Over the electronics of a palm-sized quadcopter sits this cover, which carries the camera and two aerials and takes 15 N straight down at y 4 when the craft lands on its back. With x right, y forward and z up from the craft's underside, it stands on posts with tops at z 19.2, at (±18.03, 0) and (0, −18.03), with 1.4 mm screws; the camera hangs on rubber mounts with 2.54 mm necks and 0.5 mm grooves, whose outer seats are at x ±11.3 for the pivot pair at y 9.6, z 29.5, and at x ±9.85 for a pair 6.7 from the pivot that swings from 90 to 115 degrees above forward, and its nose, 8.6 wide and 13 high, looks out ahead. A 4.6 mm antenna sleeve starts at (0, −2.2, 25) and rises rearward at 46 degrees, a 0.5 mm wire aerial ends upright at (6.8, −2, 37.8), and 30,000 covers are needed a year.

The cover must let radio through and bend in a crash, so it is PP. Moulding puts feet, camera seats and aerial holders in one piece; slides form the window and the open flanks.

The load falls 4 mm ahead of the side feet, so each side leg carries 9.2 N and the rear screw pulls 3.3 N. The skin is 0.8 mm, thickening inward to 1.1 mm under the roof and 2.4 mm in the side legs.

Flat seats in the cheeks are 0.7 mm thick, so the 0.5 mm grooves grip them. The pivot holes are 2.6 mm. The slots for the upper pair stop 1 degree short at each end, so the rubber presses on their ends and stops the tilt.

The window is 10.5 mm wide. Two jaws under the roof hold the antenna sleeve with 0.16 mm of grip, and a small boss takes the wire's tip.

The model, in build123d:

```python
"""Canopy."""

import functools
import math
from bisect import bisect
from itertools import accumulate
from build123d import *

UP = (Align.CENTER, Align.CENTER, Align.MIN)
DRAFT = 0.6
SHUT_OFF = 4
HOLE_SQUARE = 25.5  # whoop board pattern, turned 45 degrees
POST_R = HOLE_SQUARE / math.sqrt(2)
POSTS = [(0, POST_R), (-POST_R, 0), (0, -POST_R), (POST_R, 0)]  # front, left, rear, right
DUCT_Z = 9
SCREW_HOLE = 1.6
PLATE_T = 1
PLATE_TOP = DUCT_Z + PLATE_T
BOARD_T = 0.8
FLIGHT_FLANGES, VIDEO_FLANGES = (1.6, 0.8), (3.3, 1.9)  # below and above the board
FLIGHT_Z = PLATE_TOP + FLIGHT_FLANGES[0]
VIDEO_DAMPER_Z = FLIGHT_Z + BOARD_T + FLIGHT_FLANGES[1]
VIDEO_Z = VIDEO_DAMPER_Z + VIDEO_FLANGES[0]
POST_TOP = VIDEO_Z + BOARD_T + VIDEO_FLANGES[1]
WALL, CANOPY_TOP = 0.8, 45
FOOT_D, FOOT_T = 5.4, 1.3
FOOT_TOP = POST_TOP + FOOT_T
FAN_Y, FAN_Z, FAN_HALF, CHEEK_LEAN = 4, 11, 12.7, 3
RIB_STEP = 10  # degrees from the nose to the first rib, and from rib to rib
RIBS = [(17.7, 2, 2.9), (18.3, 2.3, 2.8), (19.4, 2.7, 2.7), (21.4, 3.3, 2.6), (24, 4.1, 2.5), (27.2, 5.6, 2.4), (32.9, 8, 2.3), (33.5, 12, 2.3), (32.8, 14.5, 2.3),
        (32.1, 12.5, 2.3), (29.9, 7.5, 2.2), (27.2, 3.8, 2.1), (25.3, 2.3, 2.2), (23.9, 1.4, 2.3), (23.4, 0.9, 2.4), (23.5, 0.6, 2.5), (24.4, 0.4, 2.6)]
BROW = (0.9, 1.9, [(0, 13.9, 42.9), (3, 14, 42.7), (5.3, 14.2, 41.7), (6.2, 13.2, 39.6), (5.5, 12, 37.5)])
CREASE = (-0.35, 1.7, [(7.7, 20, 25), (7.6, 17.6, 28.5), (8.3, 15.4, 33), (9.8, 14.8, 37)])
CHEEK = (0.4, 2.2, [(9, 12, 36), (10.2, 9.5, 39), (10, 5.5, 40.3), (8.8, 2.5, 39)])
WINDOW_W, WINDOW_Y, WINDOW_Z, WINDOW_RADII = 10.5, 11.5, (23.6, 41.3), (4.6, 2.7)
FLARE_AT, FLARE_R, FLARE_TIP, FLARE = (0, 18.7), 14.3, 2.5, 12.3  # the flanks flare out toward the feet
LEG_EXTRA, REAR_LEG_AT, REAR_LEG_R, REAR_LEG_EXTRA = 1.6, (-14, 26), 22, 0.6  # the legs' wall thickens inward toward the feet, up to this
ROOF_AT, ROOF_R, ROOF_EXTRA = (2, 41), 10, 0.3  # the roof and the necks over the open sides thicken inward, for landings on the back
ARCH, ARCH_RADII = [(-15.8, 17.85), (-13, 17.9), (-4.1, 27.5), (5.6, 20.3), (9, POST_TOP)], (5, 6.2, 12)  # corners along the diagonal, z
FLANK, FLANK_RADII = [(2.2, FOOT_TOP), (7.4, 22.5), (0.3, 41.6), (-6.4, 33.8), (-14.2, POST_TOP)], (5, 3.6, 25)  # corners y, z
TOE_L, TOE_D, HEEL_Y = 4.6, 2.2, -14.5  # each side foot runs on under its leg, along the diagonal; the rear legs are solid behind the heel
INNER_SLOT, OUTER_SLOT = (3.1, 4.75, 2.45, 9.5), [(7.5, 8.3), (9.05, 7.5), (8.7, 0.5), (7.1, 0)]  # x, y, width, length; corners
SLOT_R, RIM_R = (0.95, 0.6), 0.25
REAR_WINDOW, REAR_WINDOW_R = [(0, -5.25), (5.6, -5.7), (2.2, -14.8), (2.2, -19)], 1.4  # x, y of the right half's corners
PIVOT_Y = 9.6
PIVOT_Z = 29.5
TILT_RANGE = (10, 35)
UPPER_R, UPPER_ANGLE = 6.7, 80  # the upper dampers, from the pivot and the optical axis
SLOT_SHORT = 1  # degrees: the tilt slot's ends press on the dampers' waists at the ends of the range
SEAT_X, SEAT_T, PAD_RIM = (11.3, 9.85), 0.7, 1.3  # floors of the lower and the upper recess, the wall behind them, and its rim inside
RECESS_D, RECESS_TIP = (4.6, 4), (5.5, 38.5, 1.8)  # y, z, diameter
BALL_WAIST = 2.6
ANTENNA_Y, ANTENNA_Z, ANTENNA_LEAN = -2.2, 25, 46
SLEEVE_D = 4.6
SLEEVE_END = 16.4
JAW_Y, JAW_T, JAW_REACH, JAW_LIP, JAW_GRIP = (-4.9, -1.9), 0.9, 1.8, 0.2, 0.16
AERIAL_TIP, AERIAL_BOSS_D, AERIAL_HOLE, AERIAL_DEPTH, AERIAL_GRIP_L = (6.8, -2, 37.8), 2.6, 1, 3, 1.8  # a socket under the roof keeps the receiver's aerial upright


def polar(radius, angle):
    return radius * math.cos(math.radians(angle)), radius * math.sin(math.radians(angle))


def lobe(*circles):
    """The outline of a band stretched round circles (x, y, diameter), listed anticlockwise."""
    corners = []
    for (x0, y0, d0), (x1, y1, d1) in zip(circles, circles[1:] + circles[:1]):
        out = math.degrees(math.atan2(y1 - y0, x1 - x0) - math.acos((d0 - d1) / 2 / math.dist((x0, y0), (x1, y1))))
        corners += [Vector(x, y) + Vector(polar(d / 2, out)) for x, y, d in ((x0, y0, d0), (x1, y1, d1))]
    with BuildSketch() as outline:
        Polygon(*corners, align=None)
        for x, y, d in circles:
            with Locations((x, y)):
                Circle(d / 2)
    return outline.sketch


def hanging(plan, top, depth):
    """A plan drawn on z = 0, hung from the height top, and narrowing downward by the draft."""
    prisms = [Solid.extrude(face, (0, 0, depth)) for face in plan.faces()]
    return Part([prism.draft(prism.faces().filter_by(Plane.XY, reverse=True), Plane.XY, DRAFT) for prism in prisms]).mirror(Plane.XY.offset(top / 2))


def both_sides(shape):
    """A solid and its mirror image across the centre plane."""
    return [shape, shape.mirror(Plane.YZ)]


def flare(y, z):
    return FLARE * max(1 - math.hypot(math.dist((y, z), FLARE_AT), FLARE_TIP) / FLARE_R, 0) ** 2


def thickening(y, z):
    """What the wall gains inward, at the legs and under the roof."""
    gains = ((ROOF_AT, ROOF_R, ROOF_EXTRA), (REAR_LEG_AT, REAR_LEG_R, REAR_LEG_EXTRA))
    return LEG_EXTRA * math.tanh(flare(y, z)) + sum(extra * math.exp(-(1.5 * math.dist((y, z), at) / reach) ** 4) for at, reach, extra in gains)


def rib_sizes(angle):
    """Reach and fullness at any angle, on the smooth curve that the ribs control."""
    rows = [Vector(row) for row in RIBS]
    rows = [rows[0] * 2 - rows[1], *rows, rows[-1] * 2 - rows[-2]]
    k = min(int(angle / RIB_STEP), len(RIBS) - 1)
    (a, b, c, d), t = rows[k - 1:k + 3], angle / RIB_STEP - k
    return (a + b * 4 + c + (c - a) * 3 * t + (a - b * 2 + c) * 3 * t ** 2 + ((b - c) * 3 + d - a) * t ** 3) / 6


def rib_points(angle):
    """Points over one rib, from the right flank over the crown to the left; they stand closest at the crown."""
    reach, along, across = rib_sizes(angle)
    fine = []
    for share in (1 - 0.85 * (k / 200) ** 3 for k in range(201)):
        y, z = polar(reach * share, angle)
        half = FAN_HALF - z * math.tan(math.radians(CHEEK_LEAN)) + flare(FAN_Y + y, FAN_Z + z)
        fine.append((half * (1 - share ** along) ** (1 / across), FAN_Y + y, FAN_Z + z))
    run = [0, *accumulate(map(math.dist, fine, fine[1:]))]
    spots = [(bisect(run[:-1], s := run[-1] * (k / 20 + (k / 20) ** 3) / 2) - 1, s) for k in range(21)]
    points = [Vector(fine[i]) + (Vector(fine[i + 1]) - Vector(fine[i])) * ((s - run[i]) / (run[i + 1] - run[i])) for i, s in spots]
    return points[::-1] + [Vector(-p.X, p.Y, p.Z) for p in points[1:]]


@functools.cache
def skin():
    """For each rib its points, each with the way to move it, within the rib's plane, one millimetre out of the skin. Brow and cheeks are raised on it, and the creases are sunk into it."""
    swellings = [(height, width, Edge.make_spline([Vector(p) for p in line])) for height, width, line in (BROW, CREASE, CHEEK)]
    rows = []
    for angle in [k * RIB_STEP / 4 for k in (*range(4, 12, 2), *range(12, 36), *range(36, 4 * len(RIBS) + 1, 2))]:
        points, later, square = rib_points(angle), rib_points(angle + 0.1), Vector(0, *polar(1, angle + 90))
        rows.append([])
        for k, point in enumerate(points):
            normal = (later[k] - point).cross(points[max(k - 1, 0)] - points[min(k + 1, len(points) - 1)]).normalized()
            in_plane = normal - square * normal.dot(square)
            out = in_plane / in_plane.length ** 2
            relief = sum(height * math.exp(-(line.distance_to((abs(point.X), point.Y, point.Z)) / width) ** 2) for height, width, line in swellings)
            rows[-1].append((point + out * relief, out))
    return rows


def rib(points):
    return Wire([Edge.make_spline(points, parameters=list(range(len(points)))), Edge.make_line(points[-1], points[0])])


@functools.cache
def dome(depth=0.0):
    """The canopy's outer body, or the body that lies depth under its skin."""
    return Solid.make_loft([rib([point - out * (depth and depth + thickening(point.Y, point.Z)) for point, out in row]) for row in skin()])


def upper_damper(tilt):
    """y, z of the upper dampers at a tilt of the camera."""
    y, z = polar(UPPER_R, UPPER_ANGLE + tilt)
    return PIVOT_Y + y, PIVOT_Z + z


def antenna_plane(along=0.0):
    """z runs up the antenna, y toward its upper side."""
    way = Vector(0, *polar(1, 180 - ANTENNA_LEAN))
    return Plane(Vector(0, ANTENNA_Y, ANTENNA_Z) + way * along, x_dir=(1, 0, 0), z_dir=way)


@functools.cache
def canopy_vents():
    """Four slots in the roof and the opening for the antenna."""
    with BuildSketch() as slots:
        Polygon(*OUTER_SLOT[::-1], align=None)
        fillet(slots.vertices(), SLOT_R[1])
        with Locations(INNER_SLOT[:2]):
            RectangleRounded(*INNER_SLOT[2:], SLOT_R[0])
        mirror(about=Plane.YZ)
    with BuildSketch() as opening:
        with BuildLine():
            sides = Polyline(*REAR_WINDOW[1:], *[(-x, y) for x, y in REAR_WINDOW[:0:-1]])
            ThreePointArc(sides @ 0, REAR_WINDOW[0], sides @ 1)
        make_face()
        fillet([v for v in opening.vertices() if v.Y > REAR_WINDOW[-1][1] + 1], REAR_WINDOW_R)
    with BuildPart() as vents:
        with BuildSketch(Plane.XY.offset(CANOPY_TOP)):
            add(slots.sketch)
        extrude(amount=PIVOT_Z - CANOPY_TOP)
        add(hanging(opening.sketch, CANOPY_TOP, CANOPY_TOP - FOOT_TOP))
    return vents.part


@functools.cache
def canopy_window():
    with BuildPart() as window:
        with BuildSketch(Plane.XZ.offset(-WINDOW_Y)) as outline:
            with Locations((0, sum(WINDOW_Z) / 2)):
                Rectangle(WINDOW_W, WINDOW_Z[1] - WINDOW_Z[0])
            fillet(outline.vertices().group_by(Axis.Y)[0], WINDOW_RADII[0])
            fillet(outline.vertices().group_by(Axis.Y)[-1], WINDOW_RADII[1])
        extrude(amount=-40)
    return window.part


@functools.cache
def canopy_hull():
    """The dome with its vents; the rims of the roof slots are rounded."""
    with BuildPart() as hull:
        add(dome())
        add(canopy_vents(), mode=Mode.SUBTRACT)
        rims = [wire for wire in hull.faces().sort_by(SortBy.AREA)[-1].inner_wires() if wire.bounding_box().max.Y > 0]
        fillet([edge for wire in rims for edge in wire.edges()], RIM_R)
    return hull.part


def side_foot_plan():
    """Its outer edge runs along the diagonal."""
    toe = Vector(POST_R, 0) + Vector(polar((FOOT_D - TOE_D) / 2, 45)) + Vector(polar(TOE_L, 135))
    return lobe((POST_R, 0, FOOT_D), (toe.X, toe.Y, TOE_D))


@functools.cache
def canopy_room():
    """The inside, less the flat pads behind the dampers, which run up into the roof, and the solid heel over the rear foot."""
    with BuildPart() as pads:
        for seat, recess, places in zip(SEAT_X, RECESS_D, ([(PIVOT_Y, PIVOT_Z)], [upper_damper(tilt) for tilt in TILT_RANGE[::-1]])):
            (back, _), (front, z), across = places[0], places[-1], recess + 2 * PAD_RIM
            with BuildSketch(Plane.YZ.offset(FAN_HALF + 1)):
                add(lobe(*[(*at, across) for at in places], ((back + front) / 2, CANOPY_TOP, across + front - back + 0.4)))
            pad = extrude(amount=-FAN_HALF, mode=Mode.PRIVATE)
            add(pad.split(Plane((seat - SEAT_T, front, z), z_dir=(1, 0, math.tan(math.radians(DRAFT))))))
    with BuildPart() as room:
        add(dome(WALL))
        add(both_sides(pads.part), mode=Mode.SUBTRACT)
        split(bisect_by=Plane((0, HEEL_Y, FOOT_TOP), z_dir=(0, *polar(1, -SHUT_OFF))))
    return room.part


@functools.cache
def canopy_arch():
    """What is cut from the right half's lower edge, between the chin and the foot."""
    with BuildPart() as arch:
        with BuildSketch(Plane(Vector(polar(8, 45)), x_dir=(1, -1, 0), z_dir=(-1, -1, 0))):
            with BuildLine():
                FilletPolyline(*ARCH, radius=ARCH_RADII)
                Polyline(ARCH[-1], (ARCH[-1][0] + 5, 5), (ARCH[0][0], 5), ARCH[0])
            make_face()
        extrude(amount=-40)
        split(bisect_by=Plane.YZ)
    return arch.part


def canopy_ground():
    """All that lies below the feet, behind the chin."""
    return Solid.make_box(60, 40, POST_TOP - 5, Plane((-30, PIVOT_Y - 40, 5)))


@functools.cache
def canopy_flanks():
    """The open sides."""
    with BuildPart() as flanks:
        with BuildSketch(Plane.YZ):
            with BuildLine():
                FilletPolyline(*FLANK, radius=FLANK_RADII)
                Polyline(FLANK[-1], (FLANK[0][0] + FOOT_T * math.tan(math.radians(SHUT_OFF)), POST_TOP), FLANK[0])
            make_face()
        extrude(amount=40, both=True)
    return flanks.part


@functools.cache
def cheek_cuts():
    """Right cheek: the pivot's hole, the tilt slot and their recesses."""
    ends = [upper_damper(tilt) for tilt in TILT_RANGE]
    with BuildPart() as cuts:
        with BuildSketch(Plane.YZ.offset(SEAT_X[0])):
            with Locations((PIVOT_Y, PIVOT_Z)):
                Circle(RECESS_D[0] / 2)
        extrude(amount=30)
        with BuildSketch(Plane.YZ.offset(SEAT_X[1])):
            add(lobe((*ends[0], RECESS_D[1]), RECESS_TIP, (*ends[1], RECESS_D[1])))
        extrude(amount=30)
        with BuildSketch(Plane.YZ.offset(SEAT_X[1] - SEAT_T - 1)):
            with Locations((PIVOT_Y, PIVOT_Z)):
                Circle(BALL_WAIST / 2)
            with BuildLine(mode=Mode.PRIVATE):
                travel = CenterArc((PIVOT_Y, PIVOT_Z), UPPER_R, UPPER_ANGLE + TILT_RANGE[0] + SLOT_SHORT, TILT_RANGE[1] - TILT_RANGE[0] - 2 * SLOT_SHORT)
            SlotArc(travel, BALL_WAIST)
        extrude(amount=5)
    return cuts.part


@functools.cache
def canopy_feet():
    """A round foot at the rear, and two that run on under the side legs."""
    with BuildPart() as feet:
        with BuildSketch(Plane.XY.offset(POST_TOP)):
            add(side_foot_plan())
            mirror(about=Plane.YZ)
            with Locations(POSTS[2]):
                Circle(FOOT_D / 2)
        extrude(amount=FOOT_T)
        add(both_sides(canopy_arch()), mode=Mode.SUBTRACT)
    return feet.part


def foot_holes():
    return [Solid.make_cylinder(SCREW_HOLE / 2, FOOT_T, Plane((x, y, POST_TOP))) for x, y in POSTS[1:]]


def under_roof(plan, bottom):
    """A web or boss that hangs from the middle of the roof's wall down to a height."""
    return hanging(plan, CANOPY_TOP, CANOPY_TOP - bottom) & dome(WALL / 4)


@functools.cache
def antenna_clip():
    """Two jaws hang from the roof, tied by a wall and a rib that bear on the sleeve's back."""
    back, front = JAW_Y
    seat, taper = antenna_plane(), (CANOPY_TOP - ANTENNA_Z) * math.tan(math.radians(DRAFT))
    pitch = SLEEVE_D - JAW_GRIP - 2 * JAW_LIP + JAW_T
    with BuildSketch() as jaws, Locations((0, (back + front) / 2)), GridLocations(pitch, 1, 2, 1):
        RectangleRounded(JAW_T + 2 * taper, front - back + 2 * taper, JAW_T / 2)
    with BuildSketch() as ties, Locations((0, back + JAW_T / 3)):
        Rectangle(pitch, WALL + taper, align=(Align.CENTER, Align.MIN))
        Rectangle(WALL + taper, front - back - JAW_T / 3, align=(Align.CENTER, Align.MIN))
    with BuildPart() as clip:
        add(under_roof(ties.sketch, FOOT_TOP))
        split(bisect_by=Plane(seat.origin, z_dir=seat.y_dir))
        add(under_roof(jaws.sketch, FOOT_TOP))
        split(bisect_by=Plane(seat.from_local_coords((0, -JAW_REACH, 0)), z_dir=seat.y_dir))
        split(bisect_by=antenna_plane(-WALL))
        with Locations(antenna_plane(-WALL)):
            Cylinder((SLEEVE_D - JAW_GRIP) / 2, SLEEVE_END, align=UP, mode=Mode.SUBTRACT)
    return clip.part


@functools.cache
def aerial_socket():
    x, y, z = AERIAL_TIP
    with BuildSketch() as plan, Locations((x, y)):
        Circle(AERIAL_BOSS_D / 2)
    with BuildPart() as boss:
        add(under_roof(plan.sketch, z - AERIAL_GRIP_L))
        with Locations((x, y, z - AERIAL_GRIP_L)):
            Cone(AERIAL_HOLE / 2 + 0.1, AERIAL_HOLE / 2, AERIAL_DEPTH, align=UP, mode=Mode.SUBTRACT)
    return boss.part


@functools.cache
def make_canopy():
    with BuildPart() as canopy:
        add(canopy_hull())
        for cut in (canopy_room(), canopy_ground(), *both_sides(canopy_arch()), canopy_flanks(), canopy_window()):
            add(cut, mode=Mode.SUBTRACT)
        add([canopy_feet(), antenna_clip(), aerial_socket()])
        add([*both_sides(cheek_cuts()), *foot_holes()], mode=Mode.SUBTRACT)
    return canopy.part


result = make_canopy()
```
